Four quadcopter arms meet at the frame's centre, and this part closes the joint from below. Take the frame centre as datum, nose to +Y, in mm.

The arm roots lie on its upper face, along lines 38.5° either side of the cross axis. M3 screws come down through them at (±8, ±6) and (±25.3, ±18.8), each tightened to 1,000 N. The pilot drives them from above and can't hold anything underneath. Board screws, M3, pass through on a 30.5 square. At full thrust each root presses down with about 46 N.

The screw tips, on which the frame stands, are 3 below the plate's underside, so nothing may hang lower. Keep clear of a key coming up to screws at (±16.5, 34.5) and (±16.5, −37). It lands in wet grass. Quantity: 3,000 a year.

Since nobody can hold a nut below, the threads have to be captive. Self-clinching M3 nuts do that in thin sheet, but the sheet must flow round them. That rules out a brittle laminate and leads to 6061-T6, 1.5 mm thick, routed and then anodised against the wet. The nuts are 1.5 mm high, half the room above the ground.

Eight holes of 4.25 mm, +0.08/−0 after anodising, take the nuts' shanks, and four of 3.2 mm pass the board screws. There is also a 4.5 mm centre hole. The shanks measure up to 4.22 mm and must drop in before they are pressed: holes of their nominal 4.2 mm would be 0.02 mm too small for the largest.

The outline is an X, about 63 x 51 mm, that follows the four roots and leaves out the metal between them. It keeps at least 5.5 mm from the centre of each outer nut to the edge, and ends short of the screws at y 34.5 and −37, so a key reaches them.

The model, in FreeCAD:

```python
"""Lower plate."""

import math

import FreeCAD as App
import Part
from FreeCAD import Vector

PLATE_T = 1.5
M3_CLEAR = 3.2
NUT_HOLE_D = 4.25  # +0.08/-0 after anodising; the shank of a self-clinching nut M3 measures up to 4.22
CLAMP_HOLES = [(8, 6), (25.3, 18.8)]
STACK_PITCH = 30.5  # the 30.5 x 30.5 M3 pattern of 36 mm flight controllers and power boards
STACK_HOLE = (STACK_PITCH / 2, STACK_PITCH / 2)
CENTRE_HOLE_D = 4.5
LOWER_QUARTER = [(10, 19.5, 15), (27, 26.5, 5), (33, 17, 5), (21, 7, 10)]


def rounded(corners):
    """The face within corners (x, y, radius)."""
    points = [Vector(x, y, 0) for x, y, _ in corners]
    arcs = []
    for i, (_, _, radius) in enumerate(corners):
        corner = points[i]
        back = (points[i - 1] - corner).normalize()
        ahead = (points[(i + 1) % len(points)] - corner).normalize()
        inward = (back + ahead).normalize()
        half_angle = back.getAngle(ahead) / 2
        setback = radius / math.tan(half_angle)
        arcs.append((
            corner + back * setback,
            corner + inward * (radius / math.sin(half_angle) - radius),
            corner + ahead * setback,
        ))
    edges = []
    for i, (start, middle, end) in enumerate(arcs):
        edges.append(Part.LineSegment(arcs[i - 1][2], start).toShape())
        edges.append(Part.Arc(start, middle, end).toShape())
    return Part.Face(Part.Wire(edges))


def both_sides(half):
    """Corners of the right half, continued round the left."""
    return half + [(-x, y, r) for x, y, r in half[::-1] if x]


def both_flanks(half):
    """Corners above the X axis, continued below it."""
    return half + [(x, -y, r) for x, y, r in half[::-1] if y]


def quartered(points):
    return [(sx * x, sy * y) for x, y in points for sx, sy in ((1, 1), (-1, 1), (-1, -1), (1, -1))]


ARM_SCREWS = quartered(CLAMP_HOLES)
STACK_HOLES = quartered([STACK_HOLE])

# Clamps the four arm roots from below
plate = rounded(both_sides(both_flanks(LOWER_QUARTER))).extrude(Vector(0, 0, PLATE_T))
holes = [Part.makeCylinder(NUT_HOLE_D / 2, PLATE_T, Vector(x, y, 0)) for x, y in ARM_SCREWS]
holes += [Part.makeCylinder(M3_CLEAR / 2, PLATE_T, Vector(x, y, 0)) for x, y in STACK_HOLES]
holes.append(Part.makeCylinder(CENTRE_HOLE_D / 2, PLATE_T))

result = plate.cut(holes)
Part.show(result)
```
